- Number needed: 9,000 a year.
- Job: drains static charge from a turning hub to a robot joint's fixed frame, so that it doesn't pass through the bearings.
- Mounting: three M3 posts on a 59 mm circle, at 60°, 180° and 300°. Their tops are the datum.
- Hub: nickel-plated and greased, a flat ring of 12 mm bore and 16 mm outside. It stands 0.4 ± 0.2 mm above the datum and turns up to a full turn either way at 180°/s.
- Contact force: roughly 1.5 to 6 N over that whole tolerance.
- Through the hub runs a 12 mm tube, which turns with it and must not be touched.
- The plate also carries a glued cable-tie mount, 16 x 7 mm, close beside the tube's mouth.
- Brake button: 5 mm across, at 150° and 22 mm from the axis. With the brake on it rises to 0.9 mm above the datum. The plate must never touch it, or the brake may not engage.
- Encoder: its read head, 16 x 9 mm, lies under the plate at 270°, with its middle 19 mm from the axis and its top 0.9 mm below the datum. Its plug, at 217° and 22.5 mm from the axis, is fitted from above after the plate.

The plate has to be a soft spring, because the hub's height varies by half of the bend. Two straight spokes 2.25 mm wide across the 7.5 mm between ring and frame would press with about 175 N at 0.4 mm. Instead, three arc slots on each side fold the path into a meander of two beams, each 2.25 mm wide. That brings the force to an estimated 3.5 N, to be tested.

Strip of 301 spring steel, 0.6 mm thick, returns after the bend and doesn't rust. At this volume a progressive die stamps the whole outline, with slots 1 mm wide.

The middle ring has a 13 mm eye, 0.5 mm clear of the tube all round, and overlaps the hub by 1.5 mm. A stiffer frame, 38 mm across, reaches the posts on three arms. The pad for the tie mount sits on this frame, so a pull on the wires doesn't load the spring.

CAD program (CadQuery, mm):

```python
"""Small slotted plate."""

from math import cos, radians, sin
import cadquery as cq

CLEARANCE = {2: 2.2, 2.5: 2.9, 3: 3.4, 4: 4.5, 8: 8.5}
post_circle, post_angles = 29.5, (60, 180, 300)
tube_bearing = (12, 18, 4)
frame, span = 19, 100
FLEXURE = 0.6
POST_HOLE = CLEARANCE[3]
POST_PAD = 8.4
FLEXURE_SLOT, FLEXURE_SLOTS = 1, 3
MOUNT, MOUNT_INSET = (16, 7, 4), 2  # the cable tie mount, and how far its middle lies inside the frame's edge
READ_HEAD = (16, 9, 5.5)


def polar(radius, angle):
    return radius * cos(radians(angle)), radius * sin(radians(angle))


def arc(radius, start, end):
    """Middle and end point of an arc about the origin."""
    return polar(radius, (start + end) / 2), polar(radius, end)


eye = tube_bearing[0] / 2 + 0.5
hub, rim = eye + 2, frame - 3
step = (rim - hub - FLEXURE_SLOT) / (FLEXURE_SLOTS - 1)
mount_seat = (0, frame - MOUNT_INSET)


def window(side):
    """A window between the meanders, with the three slots that open into it."""
    low, high = side - (90 - span / 2), side + (90 - span / 2)
    reach = 90 + span / 2 - 15
    first, last = side - reach, side + reach
    return (
        cq.Workplane("XY")
        .moveTo(*polar(hub, low))
        # inner slot
        .threePointArc(*arc(hub, low, last))
        .tangentArcPoint(polar(hub + FLEXURE_SLOT, last), relative=False)
        .threePointArc(*arc(hub + FLEXURE_SLOT, last, high))
        # outer slot
        .lineTo(*polar(rim - FLEXURE_SLOT, high))
        .threePointArc(*arc(rim - FLEXURE_SLOT, high, last))
        .tangentArcPoint(polar(rim, last), relative=False)
        .threePointArc(*arc(rim, last, low))
        # middle slot, from the other edge of the window
        .lineTo(*polar(hub + step + FLEXURE_SLOT, low))
        .threePointArc(*arc(hub + step + FLEXURE_SLOT, low, first))
        .tangentArcPoint(polar(hub + step, first), relative=False)
        .threePointArc(*arc(hub + step, first, low))
        .close()
        .extrude(FLEXURE)
    )


part = cq.Workplane("XY").circle(frame).extrude(FLEXURE)
for angle in post_angles:
    part = part.union(
        cq.Workplane("XY")
        .center(*polar(post_circle / 2, angle))
        .slot2D(post_circle + POST_PAD - 2, POST_PAD - 2, angle)
        .extrude(FLEXURE)
    )
part = part.union(
    cq.Workplane("XY")
    .center(*mount_seat)
    .rect(MOUNT[0] + 2, MOUNT[1])
    .extrude(FLEXURE)
    .edges("|Z")
    .fillet(1)
)

# the upper window stops short of the tie mount
mount_strip = cq.Workplane("XY").center(*mount_seat).rect(2 * rim, MOUNT[1]).extrude(FLEXURE)
part = part.cut(window(90).cut(mount_strip)).cut(window(270))

# the frame is open above the read head
part = part.cut(cq.Workplane("XY").center(0, -rim - 2).rect(READ_HEAD[0] - 6, 10).extrude(FLEXURE))

part = part.cut(cq.Workplane("XY").circle(eye).extrude(FLEXURE))
part = part.cut(
    cq.Workplane("XY")
    .pushPoints([polar(post_circle, angle) for angle in post_angles])
    .circle(POST_HOLE / 2)
    .extrude(FLEXURE)
)

result = part
```
